- Turns with a router spindle's shaft, just ahead of the front bearings, and keeps wood dust and metal chips out of them at 18,000 rpm.
- Datum: the front face of the fixed bearing cap. The cap has a 37 mm opening, 5 mm deep. Its four screws, in 8 mm counterbores on a 60 mm circle, should stay within reach.
- The shaft carries an M25 × 1.5 thread here. A locknut on it ends 5.5 mm behind the datum; the cover is to jam against that nut.
- Spanner flats on the shaft begin 19 mm ahead of the datum and must stay free.
- It is in plain view and is wiped with damp cloths.
- 3,000 a year are wanted.

A part that spins in the open, gets damp and must run true is best turned in one piece: stainless 303, which cuts freely and needs no coating.

The front is a cone, from 38 to 50 mm over 4 mm, that throws chips outward. The 50 mm rim ends 1 mm inside the cap's counterbores, so the screws stay within reach. The disc stops 0.5 mm ahead of the cap. Behind it a 36 mm hub enters the 37 mm opening, so the gap turns a corner and is 0.5 mm wide throughout.

The hub runs on to the locknut, which makes the cover 12.5 mm long, threaded M25 × 1.5 right through. Four 3 mm holes on a 32 mm circle take a pin spanner; flats would upset the round rim. At 47 m/s the rim's hoop stress is below 7,900 × 47² = 17 MPa.

CAD program (build123d, mm):

```python
"""Dust cover, with its front face at z = 0 and z pointing to the bearings; the cap's front face, the datum, is at z = 7.

Names that end in _X are places along the spindle, from the front face of its housing, 42 behind the datum.
"""

from math import cos, radians, sin
from build123d import *

EDGE = 0.5  # chamfer at the mouths of the bore
GAP = 0.5  # labyrinth gap
THREAD_D = 25
CAP_X, COVER_X, COVER_D, COVER_FACE_D, COVER_CONE_L = -42, -49, 50, 38, 4
COVER_HUB_D = 36
CAP_LIP_L = 5
PIN_D, PIN_DEPTH, PIN_CIRCLE, PINS = 3, 4, 32, 4  # for a pin spanner
LOCKNUT_X = CAP_X + CAP_LIP_L + GAP
COVER_L = LOCKNUT_X - COVER_X
COVER_OUTSIDE = [
    (COVER_FACE_D, 0), (COVER_D, COVER_CONE_L), (COVER_D, CAP_X - GAP - COVER_X),
    (COVER_HUB_D, CAP_X - GAP - COVER_X), (COVER_HUB_D, COVER_L)]


def half_section(outside, inside):
    """The face between two outlines, each from front to rear, to be revolved about z."""
    with BuildSketch(Plane.XZ) as section:
        Polygon(*[(d / 2, z) for d, z in outside + inside[::-1]], align=None)
    return section.sketch


def bevelled(d, start, end, front=EDGE, rear=EDGE):
    """A round with chamfered ends; negative chamfers open the mouths of a bore."""
    points = [(d - 2 * front, start), (d, start + abs(front)), (d, end - abs(rear)), (d - 2 * rear, end)]
    return list(dict.fromkeys(points))


def on_circle(d, count=4, start=45):
    return [(d / 2 * cos(a), d / 2 * sin(a)) for a in (radians(start + k * 360 / count) for k in range(count))]


outside = COVER_OUTSIDE

with BuildPart() as ring:
    revolve(half_section(outside, bevelled(THREAD_D, 0, outside[-1][1], -EDGE, -EDGE)), Axis.Z)
    with Locations(Rot(X=180)), Locations(on_circle(PIN_CIRCLE, PINS)):
        Hole(PIN_D / 2, PIN_DEPTH)

result = ring.part
```
